This part closes the top of a die casting machine's welded steel base, over the motor bay and the oil tank. All lengths run from the base's left end.

It fits between side walls 508 mm apart and is joined to them. Below it stand three 4 mm cross walls, which begin at 0, 462 and 1,245 mm; the tank lies between the last two and must be closed oil-tight. On top stand two 15 mm bed plates on edge, centred 115 mm either side of the middle, which carry a clamp of about 6 kN.

Castings drop onto a 45° steel slide, 214 mm wide outside with 10 mm corner radii. Its underside meets the deck's top face at 1,120 mm and runs down to the right.

Oil is filled at 970 mm, 215 mm behind the middle, through a ring of 33 mm bore and 48 mm outside. Cables need a 64 mm way at 410 mm, 200 mm either side of the middle. Yearly need: 100.

The deck is a lid for the tank and a seat for the bed plates, joined to steel all round. I cut it by laser from 6 mm S235 plate, 1,249 by 508 mm, and leave it flat. It is painted after welding.

The bed plates stand on edge and do the bending work. The deck is only squeezed where they cross a wall: if the whole clamp stood over one wall, that would be 6,000 N / (2 × 15 × 4 mm²) = 50 MPa.

At the right end a notch 129 mm long and 214 mm wide lets the slide through, with 10 mm radii in its corners. It stays 0.5 mm inside the bed plates' inner faces, so they stand on plate to the deck's end.

The filling hole is 34 mm, just over the ring's bore, and the ring covers its edge for welding. Two 64 mm holes over the motor bay take the cables.

The part in OpenSCAD (millimetres):

```openscad
// Deck. The base's left end is at x = 30, so each x here is 30 more than the length from that end. The top face is at z = 0.

$fn = 96;

PLATE = 6;
BULKHEAD_T = 4;
BASE_X = [30, 2516];
BASE_Y = 260;
INNER_Y = BASE_Y - PLATE;
BAY = 458;
BULKHEAD_X = [BASE_X[0], BASE_X[0] + BULKHEAD_T + BAY, 1275, 1275 + BULKHEAD_T + BAY];  // motor bay, oil tank, drop pit
PIT_X = BULKHEAD_X[2] + BULKHEAD_T;
STEP_X = BULKHEAD_X[3] + BULKHEAD_T;
SLIDE_X = 1150;
SLIDE_Y = 107;
SLIDE_T = 4;
CABLE_HOLES = [[440, -200], [440, 200]];
BREATHER_AT = [1000, 215];

function pm(size) = [-size, size];

// A rectangle over the spans a and b, with corners of radius r.
module oblong(a, b, r = 0) {
    translate([a[0] + r, b[0] + r])
        offset(r = r)
            square([a[1] - a[0] - 2 * r, b[1] - b[0] - 2 * r]);
}

translate([0, 0, -PLATE])
    linear_extrude(PLATE)
        difference() {
            oblong([BASE_X[0], PIT_X], pm(INNER_Y));
            translate(BREATHER_AT) circle(d = 34);
            for (at = CABLE_HOLES)
                translate(at) circle(d = 64);
            oblong([SLIDE_X, STEP_X], pm(SLIDE_Y), 2.5 * SLIDE_T);
        }
```
